This part hangs a soft, air-driven arm from a plate and leads its tubes upward. Heights are from its lower face, which meets the arm's end ring.

- The arm's root enters from below: 25 mm across, 15 mm long, bonded in, with a bead of 26.4 mm between 6 and 8.6 mm up.
- The plate lies from 11 to 16 mm up and has a 33.5 mm hole. The part bears on its underside.
- A ring nut, M33 x 1.5 and 10 mm high, sits on the plate.
- A 3 x 12 mm dowel, radial, 13 mm up and with its inner end 10 mm from the axis, keys root, part and plate.
- A sleeve with a 26 mm bore rests 47 mm up and needs 27 mm of guidance. Four M5 set screws, evenly spaced 64 mm up, fix it and bear on this part.
- Four 2 mm tubes pass within 9 mm of the axis.
- Loads: 0.3 N m of bending, 4 N hanging, 47 N upward.
- Ten a year.

Nearly everything here is round on one axis, so the part is turned from 6061-T6 bar, with one cross-hole drilled for the dowel.

The lower end is a cone that widens from 31 to 38 mm over 11 mm. Its top makes a shoulder 2.25 mm wide beyond the plate's hole. The seat inside is 25.2 mm, which leaves 0.1 mm all round for adhesive. A groove of 26.8 mm, 3 mm wide, takes the bead, so the bond is also held by shape.

Above the shoulder, a relief 3 mm wide lets the threading tool run out. The M33 thread then gives the nut 8 mm of engagement.

The stem narrows to 31 mm, with six shallow grooves. It ends in a 25.94 mm spigot, 27 mm long, which slides into the sleeve with 0.06 mm of play. The 20 mm bore clears the tubes and still leaves the spigot a wall of almost 3 mm, ample for 0.3 N m. The sleeve's set screws load it more: at 1 N m each presses with about 1000 N, which bends the wall, taken as a ring 15 mm wide, to about 70 MPa against a yield of 276 MPa. They are tightened to 1 N m and no further, since full torque for an M5 could dent the spigot.

The part in CadQuery (millimetres):

```python
"""Collar. Tapered collar and hollow ribbed stem; four of the arm's tubes run up inside it."""

import cadquery as cq

body_d = 25
layer_h = 10  # of the arm's root layer, which passes through the end ring into the seat
end_ring_h = 6
cap_socket = layer_h - end_ring_h
plug_h = 11
bead_z = 2
cone_d, cone_top_d, cone_h = 31, 38, 11
stem_thread_d = 33
stem_thread_top = 27
relief_d, relief_z, relief_w = 30.6, 15, 3
dowel_d = 3
dowel_length = 12
dowel_z = 13
dowel_r = 10
stem_d, stem_top, stem_bore = 31, 47, 20
ribs, rib_pitch, rib_start, rib_tool_d, rib_depth = 6, 3, 29, 3, 0.6
spigot_d, spigot_play, collar_h = 26, 0.06, 74
socket_h = cap_socket + plug_h
seat_d = body_d + 0.2  # room for the adhesive
groove_d, groove_w = 26.8, 3  # takes the bead on the arm's root
lead_in = 0.5

c, spigot_r = lead_in, (spigot_d - spigot_play) / 2
groove_z = cap_socket + bead_z
outline = [
    (seat_d / 2 + c, 0), (cone_d / 2, 0), (cone_top_d / 2, cone_h - c), (cone_top_d / 2, cone_h), (stem_thread_d / 2, cone_h),
    (stem_thread_d / 2, stem_thread_top - 1), (stem_d / 2, stem_thread_top), (stem_d / 2, stem_top), (spigot_r, stem_top),
    (spigot_r, collar_h - c), (spigot_r - c, collar_h), (stem_bore / 2 + c, collar_h), (stem_bore / 2, collar_h - c),
    (stem_bore / 2, socket_h), (seat_d / 2, socket_h), (seat_d / 2, c),
]
profile = (
    cq.Sketch()
    .polygon(outline + outline[:1])
    .push([((relief_d + stem_d) / 2, relief_z + relief_w / 2)])
    .rect(stem_d, relief_w, mode="s")
    .reset()
    .push([(groove_d / 4, groove_z + groove_w / 2)])
    .rect(groove_d / 2, groove_w, mode="s")
    .reset()
    .push([((stem_d + rib_tool_d) / 2 - rib_depth, rib_start + k * rib_pitch) for k in range(ribs)])
    .circle(rib_tool_d / 2, mode="s")
    .reset()
)
collar = cq.Workplane("XZ").placeSketch(profile).revolve(360, (0, 0, 0), (0, 1, 0))

dowel = cq.Workplane("YZ", origin=(dowel_r, 0, dowel_z)).circle(dowel_d / 2).extrude(dowel_length)
result = collar.cut(dowel)
```
